This is the tray of a single-use 96-well cell culture product, 2,000,000 a year. Datum: middle of the footprint, on the bench.

Base 127.76 x 85.48 mm, corner radii 1.6 to 4.8, flange 2.41 high and at least 1.27 wide. Top at 14.35. Wells: 12 x 8, 9 mm pitch, centred, each 300 µL with 25 mm² of flat floor viewed from below, undersides at least 1 mm up.

The lid's opening is 124.8 x 82.2 at the top, widening 1° a side down to 7.85, with its front right corner cut 6.0. Its feet land outside the middle 109 x 76. Drip rings, 8.1 inside, hang to 14.85 over each well.

The lid below enters the base: boss 124.8 x 82.2, 1.2 high, inside a ledge reaching 127.2 x 84.6.

Robots squeeze the long sides, or the short ones, with 26 N. It spins at 300 g, 200 µL a well, on its rim. 37 °C, ethanol wipe, irradiation. Tools open straight.

The floors are looked through, so I mould the whole tray in one piece in clear medical polystyrene, with 1° of draft for a straight-opening tool.

Wells 6.96 mm at the mouth and 10.9 mm deep hold 392 µL over 31 mm² of flat floor. Their undersides sit at 2.65 mm, above the boss of the lid below. Cups with 0.8 mm walls and floors save plastic and cool evenly. Webs tie them together for the spin, and ten ribs carry them to a 1.5 mm wall, which they stiffen against grippers.

The upper body is 123.8 x 81.2 mm at its top, which leaves the lid 0.5 mm a side, and its cut corner sets the lid's way round. The lid's feet land on a flat border. Inside it the deck lies 1 mm lower, so spilt drops stay below the well rims.

The base opening is 125.3 x 82.7 mm and 1.4 mm deep, with a chamfered mouth to find the boss.

The model, in build123d:

```python
"""Plate. Origin: middle of the footprint, on the bench."""

from math import radians, sqrt, tan
from build123d import *

DRAFT = 1  # degrees, on walls and wells
SLOPE = tan(radians(DRAFT))
BLEND = 0.3  # on the frame's upper edges, and at the roots of walls, cups and ribs
BASE_L, BASE_W, BASE_R = 127.76, 85.48, 1.8  # the corners stay within R1.6 to 4.8 up the drafted flange
FLANGE_H = 2.41
SOCKET_H, SOCKET_R = 1.4, 0.5  # room in the base for the lid below
PLATE_H = 14.35
BODY_L, BODY_W, BODY_R = 123.8, 81.2, 1.2  # upper body at its top edge
WALL = 1.5  # carries a gripper's squeeze to the ribs and the deck
DECK = 1.2
CORE_R = 0.8  # the body's corners inside
BODY_CUT = 5.7  # keyed corner by well H12
COLUMNS, ROWS, PITCH = 12, 8, 9
WELL_D = 6.96  # at the mouth; 34 mm2 of floor, 392 ul to the brim
WELL_DEPTH = 10.9
WELL_WALL = 0.8  # of the cup
RIM = 0.7  # width of the rim above the deck
WELL_R = 0.15  # between floor and wall
FLOOR = WELL_WALL  # no thicker than the wall that it is filled and packed through
FIELD_L, FIELD_W, FIELD_R = 109, 73, 2
FIELD_DEPTH = 1.0
RAMP_OUT, RAMP_R = 1.5, 0.6  # under its edge the deck steps down on a 45 degree ramp, which keeps it even
CUP_BLEND = 0.55  # at the lower ends of the upright corners of cups, ribs and wall; it leaves webs of 1.0
WEB_BLEND = 0.4  # the same at a web's upper end
WEB_ROOT = 0.2
RIB = 1.1  # at the root, where its blends widen it to 1.7
RIB_XS, RIB_YS = (-4 * PITCH, 0, 4 * PITCH), (-3 * PITCH, 3 * PITCH)
GATE_X = 58
DIMPLE_D, DIMPLE_H = 3.5, 0.1  # keeps the plate's gate mark below its top
LID_PLAY = 0.5  # a side, over the upper body
STACK_PLAY = 0.25  # a side, from the boss of the lid below to the base opening
SOCKET_LEAD = 0.2
LEAD_RISE = 1.5  # height for each mm across, steep enough for a plate to slide home by its weight
FLOOR_Z = PLATE_H - WELL_DEPTH - FLOOR
DECK_Z = PLATE_H - FIELD_DEPTH
UNDER_BORDER_Z, UNDER_FIELD_Z = PLATE_H - DECK, DECK_Z - DECK
GRID_L, GRID_W = (COLUMNS - 1) * PITCH, (ROWS - 1) * PITCH
BOSS_L, BOSS_W = BODY_L + 2 * LID_PLAY, BODY_W + 2 * LID_PLAY
SOCKET_L, SOCKET_W = BOSS_L + 2 * STACK_PLAY, BOSS_W + 2 * STACK_PLAY
UP = (Align.CENTER, Align.CENTER, Align.MIN)
OUTWARD = (Align.MIN, Align.CENTER)


def keyed_outline(grow, radius=0):
    """The upper body's outline with its cut corner, grown on every side."""
    x, y = BODY_L / 2 + grow, BODY_W / 2 + grow
    cut = BODY_CUT + grow * (2 - sqrt(2))
    with BuildSketch() as outline:
        Polygon((-x, -y), (x - cut, -y), (x, cut - y), (x, y), (-x, y), align=None)
        if radius:
            fillet(outline.vertices(), radius)
    return outline.sketch


def well_grid():
    return GridLocations(PITCH, PITCH, COLUMNS, ROWS)


def on_sides(length, width, xs, ys):
    """Places at xs on a rectangle's long sides and at ys on its short ones, each with +x pointing outward."""
    return Locations(*[Pos(x, side * width / 2) * Rot(Z=side * 90) for x in xs for side in (1, -1)],
                     *[Pos(side * length / 2, y) * Rot(Z=90 - side * 90) for y in ys for side in (1, -1)])


def level_face(part, z):
    return part.faces().filter_by(Plane.XY).filter_by_position(Axis.Z, z - 0.01, z + 0.01)[0]


def hanging(sketch, z, depth, taper):
    """A drafted prism that hangs down from the level z."""
    with BuildPart() as prism:
        extrude(sketch, amount=depth, taper=taper)
        mirror(about=Plane.XY.offset(z / 2), mode=Mode.REPLACE)
    return prism.part


def cup_radius(z):
    """A cup's outside at the level z."""
    return WELL_D / 2 + WELL_WALL - (PLATE_H - z) * SLOPE


def inner_pocket():
    """The room between four cups and their webs, from the floors' undersides up to the deck."""
    with BuildPart() as pocket:
        for z, inset, blend in ((FLOOR_Z, 0, CUP_BLEND), (UNDER_FIELD_Z - WEB_ROOT, 0, WEB_BLEND),
                                (UNDER_FIELD_Z, WEB_ROOT, WEB_BLEND - WEB_ROOT)):
            # Drawn smaller by the blend and then offset, which rounds every corner
            with BuildSketch(Plane.XY.offset(z)):
                Rectangle(PITCH, PITCH)
                with GridLocations(PITCH, PITCH, 2, 2):
                    Circle(cup_radius(z) + inset + blend, mode=Mode.SUBTRACT)
                offset(amount=blend)
        loft(ruled=True)
    return pocket.part


def deck_blank():
    """A slab with the deck's underside: level under the border, then a ramp down to the level under the field."""
    with BuildPart() as deck:
        with Locations((0, 0, UNDER_BORDER_Z)):
            Box(BASE_L, BASE_W, 2 * DECK, align=UP)
        with BuildSketch(mode=Mode.PRIVATE) as ramp:
            RectangleRounded(FIELD_L + 2 * RAMP_OUT, FIELD_W + 2 * RAMP_OUT, FIELD_R + RAMP_OUT)
        add(hanging(ramp.sketch, UNDER_BORDER_Z, FIELD_DEPTH, 45))
        fillet(level_face(deck, UNDER_BORDER_Z).inner_wires()[0].edges() + level_face(deck, UNDER_FIELD_Z).edges(), RAMP_R)
    return deck.part


def outer_pockets():
    """The ten rooms between the wall and the outer cups, which leave the ribs standing; blended in every corner."""
    height = PLATE_H - FLOOR_Z
    rib_edge = RIB - 2 * (UNDER_BORDER_Z - FLOOR_Z) * SLOPE
    with BuildPart() as pockets:
        with BuildSketch(Plane.XY.offset(FLOOR_Z)):
            add(keyed_outline(height * SLOPE - WALL - CUP_BLEND, CORE_R - CUP_BLEND))
            Rectangle(GRID_L, GRID_W, mode=Mode.SUBTRACT)
            with well_grid():
                Circle(cup_radius(FLOOR_Z) + CUP_BLEND, mode=Mode.SUBTRACT)
            with on_sides(GRID_L, GRID_W, RIB_XS, RIB_YS):
                Rectangle(2 * PITCH, rib_edge + 2 * CUP_BLEND, align=OUTWARD, mode=Mode.SUBTRACT)
            offset(amount=CUP_BLEND)
        extrude(amount=height, taper=DRAFT)
        add(deck_blank(), mode=Mode.SUBTRACT)
        fillet(pockets.edges(Select.NEW), BLEND)
    return pockets.part


def well_bore():
    """The room in one well, standing on its floor."""
    with BuildPart() as bore:
        Cone(WELL_D / 2 - WELL_DEPTH * SLOPE, WELL_D / 2, WELL_DEPTH, align=UP)
        fillet(level_face(bore, 0).edges(), WELL_R)
    return bore.part


with BuildPart() as plate:
    # Base flange and upper body
    with BuildSketch():
        RectangleRounded(BASE_L, BASE_W, BASE_R)
    extrude(amount=FLANGE_H, taper=DRAFT)
    with BuildSketch(Plane.XY.offset(FLANGE_H)):
        add(keyed_outline((PLATE_H - FLANGE_H) * SLOPE, BODY_R))
    extrude(amount=PLATE_H - FLANGE_H, taper=DRAFT)
    fillet(level_face(plate, FLANGE_H).edges() + level_face(plate, PLATE_H).edges(), BLEND)

    # Cored out from below
    with BuildSketch():
        RectangleRounded(SOCKET_L, SOCKET_W, SOCKET_R)
    extrude(amount=SOCKET_H, taper=DRAFT, mode=Mode.SUBTRACT)
    foot = level_face(plate, 0)
    chamfer(foot.inner_wires()[0].edges(), SOCKET_LEAD, SOCKET_LEAD * LEAD_RISE, reference=foot)
    fillet(level_face(plate, SOCKET_H).edges(), BLEND)
    with BuildSketch():
        add(keyed_outline(PLATE_H * SLOPE - WALL, CORE_R + FLOOR_Z * SLOPE))
    extrude(amount=FLOOR_Z, taper=DRAFT, mode=Mode.SUBTRACT)

    # Sunken field
    with BuildSketch(mode=Mode.PRIVATE) as field:
        RectangleRounded(FIELD_L, FIELD_W, FIELD_R)
    add(hanging(field.sketch, PLATE_H, FIELD_DEPTH, DRAFT), mode=Mode.SUBTRACT)
    fillet(plate.faces(Select.LAST).sort_by(Axis.Z)[0].edges(), BLEND)

    # Gate dimple in the border
    with Locations((GATE_X, 0, PLATE_H - DIMPLE_H)):
        Cone(DIMPLE_D / 2 - DIMPLE_H, DIMPLE_D / 2, DIMPLE_H, align=UP, mode=Mode.SUBTRACT)

    # Cups, webs and ribs under the deck, and the rims above it
    add(outer_pockets(), mode=Mode.SUBTRACT)
    with GridLocations(PITCH, PITCH, COLUMNS - 1, ROWS - 1):
        add(inner_pocket(), mode=Mode.SUBTRACT)
    with Locations((0, 0, DECK_Z)), well_grid():
        Cone(WELL_D / 2 + RIM + FIELD_DEPTH * SLOPE, WELL_D / 2 + RIM, FIELD_DEPTH, align=UP)

    # Wells
    with Locations((0, 0, PLATE_H - WELL_DEPTH)), well_grid():
        add(well_bore(), mode=Mode.SUBTRACT)

result = plate.part
```
